A hand-driven jack turns a test head through this lever, which swings on a lifting arm's pivot. With the head upright, the push rod's joint is 132 mm ahead of the pivot and 117 mm above it, and the jack's eye is 59 mm behind and 59 mm above. Steel hubs or pins with spigots of 36 mm (pivot), 34 mm (rod) and 26 mm (eye) join the lever at these points. It lies beside the arm, more than 34 mm from the arm's middle plane. The rod runs along the arm in that middle plane; the jack's eye sits 83 mm from the plane, on the lever's side. Behind the pivot, in the lever's own plane, is a block that begins at 119 mm and reaches 45 mm above and below the arm's line; against the arm the lever turns up to 115° backward from upright, and 18° forward. The jack can push with 5 kN if the head is blocked. Forty a year.

The hubs and pins bridge the way sideways to rod and eye, so the lever itself can be flat, laser cut from 12 mm S355. The holes are 0.2 mm over the spigots, which are welded in. Around them the plate has radii of 32, 25 and 24 mm, joined by straight flanks.

The block behind the pivot decides the outline. At 115° the long limb would lie in it, so its flank is cut away to pass 2 mm above the block and 6 mm ahead of it. The narrowest place is then about 29 mm wide, 54 mm from the rod's joint.

At mid-stroke the jack's 5 kN has a lever of 83 mm, which gives 415 N m, or 2.4 kN across the rod's joint. At the neck that is 127 N m on 1,680 mm³, about 76 MPa. The rod runs 41 mm to the side of the plate's middle, so it also twists the neck with 96 N m, about 90 MPa in shear.

The forward end of the travel is worse. There the jack's lever is 56 mm, but the rod lies only 23° off the long limb and takes 4 kN, of which 3.7 kN pull or push along the limb. At 41 mm these bend the neck sideways with 152 N m on 700 mm³, about 215 MPa. Bending in the plate's plane adds 78 MPa and the plain pull 10 MPa, about 300 MPa in all. S355 yields at 355 MPa, so the lever holds against a blocked head, but with only some 15% in hand. The inner corner has a 12 mm radius.

The model, in CadQuery:

```python
"""Rocker."""

import math
import cadquery as cq

ARM_LOW = 18
FLOAT_SWING = 4.3
TUMBLE, TRIM = 90, 3
TAIL = 250
TAIL_H = 90
TAIL_FRONT = 119
CRANK = (-132, 117)
ROCKER_X, ROCKER_T, ROCKER_TAIL, ROCKER_HUB, YOKE_HUB = -47, 12, (59, 59), (42, 36), (40, 34)  # hubs: outside, spigot
ROCKER_PIN = (30, 26)


def side():
    return cq.Workplane("YZ", origin=(ROCKER_X, 0, 0))


def arm(end, r):
    """A tapered arm from the hub to a round end of radius r."""
    heading = math.atan2(end[1], end[0])
    lean = math.acos((32 - r) / math.hypot(*end))

    def rim(center, radius, angle):
        return (center[0] + radius * math.cos(angle), center[1] + radius * math.sin(angle))

    hub = (0, 0)
    return (
        side()
        .moveTo(*rim(hub, 32, heading - lean))
        .lineTo(*rim(end, r, heading - lean))
        .threePointArc(rim(end, r, heading), rim(end, r, heading + lean))
        .lineTo(*rim(hub, 32, heading + lean))
        .threePointArc(rim(hub, 32, heading + math.pi), rim(hub, 32, heading - lean))
        .close()
        .extrude(ROCKER_T)
    )


rocker = arm(CRANK, 25).union(arm(ROCKER_TAIL, 24))

# clears the tail block at full tumble, with the arm floating below its limit
corner = (TAIL_FRONT - 6, TAIL_H / 2 + 2)
waist = (
    side()
    .polyline([(TAIL_FRONT - 64, -15), corner, (TAIL, TAIL_H / 2 + 2), (TAIL, -15)])
    .close()
    .extrude(ROCKER_T)
    .edges(cq.selectors.NearestToPointSelector((ROCKER_X + ROCKER_T / 2, *corner)))
    .fillet(12)
    .rotate((0, 0, 0), (1, 0, 0), TUMBLE + TRIM + ARM_LOW + FLOAT_SWING)
)
rocker = rocker.cut(waist)

for at, (_, spigot) in (((0, 0), ROCKER_HUB), (CRANK, YOKE_HUB), (ROCKER_TAIL, ROCKER_PIN)):
    rocker = rocker.cut(side().moveTo(*at).circle((spigot + 0.2) / 2).extrude(ROCKER_T))

result = rocker
```
